The front of a plate reader's dark box has three jobs: it closes the box to light, stops and centres a drawer that slides in from the rear, and holds the plate carriage sideways during shipping. From the bench, centre line and box front (y to the rear), it fits a folded channel 256 mm wide inside, with its floor at z 11.5, inside bends of 1.5 mm radius and 3.4 mm holes at y 3, at z 35 and 95 in the sides and x ±45 below; a top plate lies at z 117, and the seams with both are bedded in black silicone. The drawer's 6 mm floor meets it at y 6 and takes two 3 x 20 mm pins at x ±80, z 16, and the carriage, with its front at y 32 and a 6 mm bore, parks on a 5 x 35 mm peg at x 57, z 98.5; 200 are needed a year.

Pins that centre a drawer need a wall that holds them square, so this is 6 mm plate and not sheet. I mill it from 6061 aluminium and anodise it black against stray light.

The plate measures 256 x 105.5 mm and fills the channel from floor to top plate. Its lower corners are rounded to 1.7 mm, because square ones would ride on the channel's 1.5 mm bends and leave a gap for light. The rounded ones still stand 0.08 mm off the bends, and the silicone fills that and the straight seams.

Six M3 threads go into the edges. In a 6 mm edge they leave 1.5 mm of metal on either side.

The pin holes are 2.98 mm for a press fit and go right through. A 20 mm pin held over 6 mm stands out by 14 mm, enough to line up the drawer before it butts. The peg's hole is 4.98 mm. Its 35 mm peg ends at y 35, which is 3 mm inside the parked carriage.

CAD program (build123d, mm):

```python
"""Front wall. The box front, y 0 in the brief, lies at y -250 here."""

from build123d import *

DOWN = (0, 0, -1)
RIGHT = (1, 0, 0)
REAR = (0, 1, 0)
SIDES = (-1, 1)
CUT = Mode.SUBTRACT
PITCH = {3: 0.5, 4: 0.7, 5: 0.8, 6: 1, 10: 1.5}
SHEET = 1.5
DOWEL_HOLE = 2.98
PEG_HOLE = 4.98


def facing(out, points):
    """Places for screws and holes whose heads look along out."""
    return [Location(Plane(point, x_dir=REAR if out[0] else RIGHT, z_dir=out)) for point in points]


def axes(origin, x, z):
    return Location(Plane(origin, x_dir=x, z_dir=z))


def span(size, middle=0):
    return middle - size / 2, middle + size / 2


NEST_X = 57
FOOT_H, SLAB = 10, 6
BOX_X = 128
BOX_FRONT = -250
BOX_FLOOR = FOOT_H + SHEET
CEILING = 117
OUTER_X = BOX_X + SHEET
WALL_SCREWS = [p for s in SIDES for p in facing((s, 0, 0), [(s * OUTER_X, BOX_FRONT + SLAB / 2, z) for z in (35, 95)]) + facing(DOWN, [(s * 45, BOX_FRONT + SLAB / 2, FOOT_H)])]
BED = 19
DRAWER_PINS = facing(REAR, [(s * 80, BOX_FRONT, BED - SLAB / 2) for s in SIDES])
CARRIAGE_Z = 93.5
CARRIAGE_T = 10
PARK_PEG = axes((NEST_X, BOX_FRONT, CARRIAGE_Z + CARRIAGE_T / 2), RIGHT, REAR)


def block(x, y, z, radius=0, mode=Mode.ADD):
    """A box between pairs of coordinates, with its upright edges rounded."""
    box = Solid.make_box(*(abs(b - a) for a, b in (x, y, z)), Plane((min(x), min(y), min(z))))
    add(box.fillet(radius, box.edges().filter_by(Axis.Z)) if radius else box, mode=mode)


def rod(d, start, end, places=((0, 0),), mode=Mode.ADD):
    """A cylinder along the z of each place."""
    with Locations(*places), Locations((0, 0, (start + end) / 2)):
        Cylinder(d / 2, abs(end - start), mode=mode)


def tapped(places, m, grip, depth):
    """Threads that start grip below the screw heads, with the tap drill's run-out."""
    rod(m, -grip, -grip - depth, places, CUT)
    rod(m - PITCH[m], -grip, -grip - depth - 2 * PITCH[m], places, CUT)


with BuildPart() as wall:
    block(span(2 * BOX_X), (BOX_FRONT, BOX_FRONT + SLAB), (BOX_FLOOR, CEILING))
    fillet(wall.edges().filter_by(Axis.Y).group_by(Axis.Z)[0], SHEET + 0.2)
    tapped(WALL_SCREWS, 3, SHEET, 7.5)
    rod(DOWEL_HOLE, 0, SLAB, DRAWER_PINS, CUT)
    rod(PEG_HOLE, 0, SLAB, [PARK_PEG], CUT)

result = wall.part
```
